One of two cheeks that join a steering post to a folding handle; 300 a year.

Datum: the fold's pivot, x along the lowered handle toward the operator, y up from it, mm.
- Handle: 60 square tube from x = −45, between the cheeks, folding up by 60°. An M12 bolt and disc springs press the cheeks on it with 5.8 kN for friction.
- Post: 60 square tube, cut off at y = 30. There its faces cross at x = −127 and −58; it runs down and forward at 60° to x.
- A stop plate, 5 thick, lies between the cheeks on y = 30, from x = −126 to −17.
- A peg for the remote's cord, thread M5 and 9.5 long, sits between post and handle.
- Load: 200 N sideways at the grips, 500 from the pivot.
- Outdoors; hands come near.

Steering is light work for this part: 200 N × 500 / 65 = 1.5 kN along each cheek, less than 10 MPa. So S235 will do, laser-cut. I choose 5 mm, which also gives the M5 peg a thread as deep as its diameter.

The forward end covers the post's full width, and its slanting end and lower corner follow the post's two faces, so there is a long edge to weld. The top edge lies at y = 35, flush with the stop plate. Round the pivot the plate ends 28 mm out with 14 mm corners, because hands come near.

The bolt's hole is 12.3. The peg sits at (−58, −11): the handle's inner corner sweeps a radius of 54 as it folds, and the thread's edge stays 2 mm outside that. Both cheeks are the same blank, so the second has a spare thread.

The model, in build123d:

```python
"""Knee plate."""

import math
from build123d import *

KNEE_T = 5
KNEE_HOLE = 12.3
KNEE = [(-126, 35), (28, 35, 14), (28, -22, 14), (0, -36, 30), (-104, -52, 10), (-156, -20, 6)]
KNEE_PEG_AT, KNEE_PEG = (-58, -11), (6, 10, 5, 9.5, 10, 4.5)  # a shoulder screw on which the remote's cord hangs
CUT = Mode.SUBTRACT


def sin(angle):
    return math.sin(math.radians(angle))


def tan(angle):
    return math.tan(math.radians(angle))


def outline(corners):
    """A face through corners (x, y) or (x, y, radius)."""
    spots, ends = [Vector(*c[:2]) for c in corners], []
    for k, corner in enumerate(corners):
        here = spots[k]
        back, on = (spots[k - 1] - here).normalized(), (spots[(k + 1) % len(spots)] - here).normalized()
        half, radius = math.degrees(math.acos(back.dot(on))) / 2, corner[2] if len(corner) > 2 else 0
        ends.append((here + back * (radius / tan(half)), here + (back + on).normalized() * (radius / sin(half) - radius), here + on * (radius / tan(half))))
    with BuildSketch() as face:
        with BuildLine():
            for before, (start, middle, end) in zip(ends[-1:] + ends, ends):
                if (start - before[2]).length > 1e-6:
                    Line(before[2], start)
                if (end - start).length > 1e-6:
                    ThreePointArc(start, middle, end)
        make_face()
    return face.sketch


def pierce(points, diameter):
    with Locations(*points):
        Circle(diameter / 2, mode=CUT)


with BuildPart() as plate:
    with BuildSketch():
        add(outline(KNEE))
        pierce([(0, 0)], KNEE_HOLE)
        pierce([KNEE_PEG_AT], KNEE_PEG[2])
    extrude(amount=KNEE_T)

result = plate.part
```
